Please design the rear end of a thin tubular shaft that turns a robot's tool. It brings 16 N m from a gear wheel into the shaft at up to 2,970 rpm.

Take the shoulder for the first bearing as datum. Rearward of it sit a 12 x 21 x 5 ball bearing at 0 to 5, a spacer, a second such bearing at 41 to 46, another spacer to 54, and the wheel from 54 to 71. The wheel has a 12 mm bore with a keyway for a 4 x 4 x 12 key, and must come off in service. Forward of the datum, a 14 x 20 x 5 shaft seal runs at 3 to 8, and the shaft's tube begins at 26: 14.29 mm outside, 10.29 bore. The bearings' inner rings want a 14 mm shoulder. Gear oil on the wheel's side. One per robot, 300 a year.

Bearings, seal and wheel follow one another on a short piece, so it is turned from bright C45 bar, 112.5 mm long, and welded into the tube.

A 12 mm journal, 70.5 long, carries both bearings, the spacers and the wheel. It ends 0.5 mm before the wheel's face, so a washer under an M4 screw in the shaft's end pulls on the wheel and clamps the whole row against the shoulder. With that screw out, the wheel can be pulled off.

The keyseat is 2.5 mm deep. At 16 N m the key pushes with 16 / 0.006 = 2.7 kN, about 130 MPa on the seat's flank.

The first 2 mm forward of the shoulder stay at the bar's 14.29 mm with only a 0.1 mm edge break, which leaves the bearing a face of 14.09. A taper for the seal's lip, starting there at 13.6 mm, would leave the shoulder 0.4 mm short of the 14 it wants, and still catch the lip, which is about 13.3 mm across before the shaft spreads it. So the lip is led over this collar by a thin sleeve, slipped onto the journal for assembly and drawn off before the bearings go on. The sleeve is as long as the journal, and tapers from 14.3 mm at the shoulder to 13 at its rear end. The seal's track runs from 2 to 10 mm forward of the shoulder. It is 14 mm across, with a 0.5 mm taper at each end so that a lip can slide off it unhurt, and is hardened against wear. A 10.19 mm spigot, 16 long, centres the tube. Journal and track are ground after welding, once the shaft is straight.

The model, in CadQuery:

```python
"""Shaft tail. z runs rearward; the shoulder for the first bearing, the datum, is at z = 1063."""

import cadquery as cq

PITCH = {3: 0.5, 4: 0.7, 5: 0.8, 6: 1, 8: 1.25, 10: 1.5, 12: 1.75, 16: 2, 20: 2.5}
SMALL_KEY = {"width": 4, "height": 4, "sunk": 2.5, "length": 12}  # DIN 6885 A
INNER_SEAL = {"outside": 20, "bore": 14, "width": 5}
STUB_REAR = 1113
SHAFT_BAR = 14.287
SHAFT_D = 12
TURN_WHEEL_L = 17

PAIR_DEPTH = 52
TURN_WHEEL_AT = STUB_REAR + 4
SEAL_TRACK = (2, 10)  # where the seal's track begins and ends, from the bearing's shoulder
SHAFT_WALL = 2

end = TURN_WHEEL_AT + TURN_WHEEL_L - 0.5
shoulder = STUB_REAR - PAIR_DEPTH + 2
seat = shoulder - 26
first, last = SEAL_TRACK
spigot = SHAFT_BAR - 2 * SHAFT_WALL - 0.1
wheel_key_z = end - SMALL_KEY["length"] / 2 - 2
wheel_thread, thread_depth = 4, 11

# A journal, a collar as its shoulder, the seal's track behind that, and a spigot for the inner shaft's tube, which is welded on at seat; the weld is dressed flush.
profile = [
    (0, end),
    (SHAFT_D / 2 - 0.3, end),
    (SHAFT_D / 2, end - 0.3),
    (SHAFT_D / 2, shoulder),
    (SHAFT_BAR / 2 - 0.1, shoulder),
    (SHAFT_BAR / 2, shoulder - 0.1),
    (SHAFT_BAR / 2, shoulder - first),
    (INNER_SEAL["bore"] / 2, shoulder - first - 0.5),
    (INNER_SEAL["bore"] / 2, shoulder - last + 0.5),
    (SHAFT_BAR / 2, shoulder - last),
    (SHAFT_BAR / 2, seat),
    (spigot / 2, seat),
    (spigot / 2, seat - 15.5),
    (spigot / 2 - 0.5, seat - 16),
    (0, seat - 16),
]
part = cq.Workplane("XZ").polyline(profile).close().revolve(360, (0, 0, 0), (0, 1, 0))

# A keyed wheel is screwed onto the shaft's last end.
keyseat = (
    cq.Workplane("YZ", origin=(SHAFT_D / 2 - SMALL_KEY["sunk"], 0, wheel_key_z))
    .slot2D(SMALL_KEY["length"], SMALL_KEY["width"], 90)
    .extrude(SHAFT_D / 2 + SMALL_KEY["sunk"])
)
thread = cq.Workplane("XY", origin=(0, 0, end)).circle(wheel_thread / 2).extrude(-thread_depth)
tap_drill = (
    cq.Workplane("XY", origin=(0, 0, end))
    .circle((wheel_thread - PITCH[wheel_thread]) / 2)
    .extrude(-(thread_depth + 2 * PITCH[wheel_thread]))
)

result = part.cut(keyseat).cut(thread).cut(tap_drill)
```
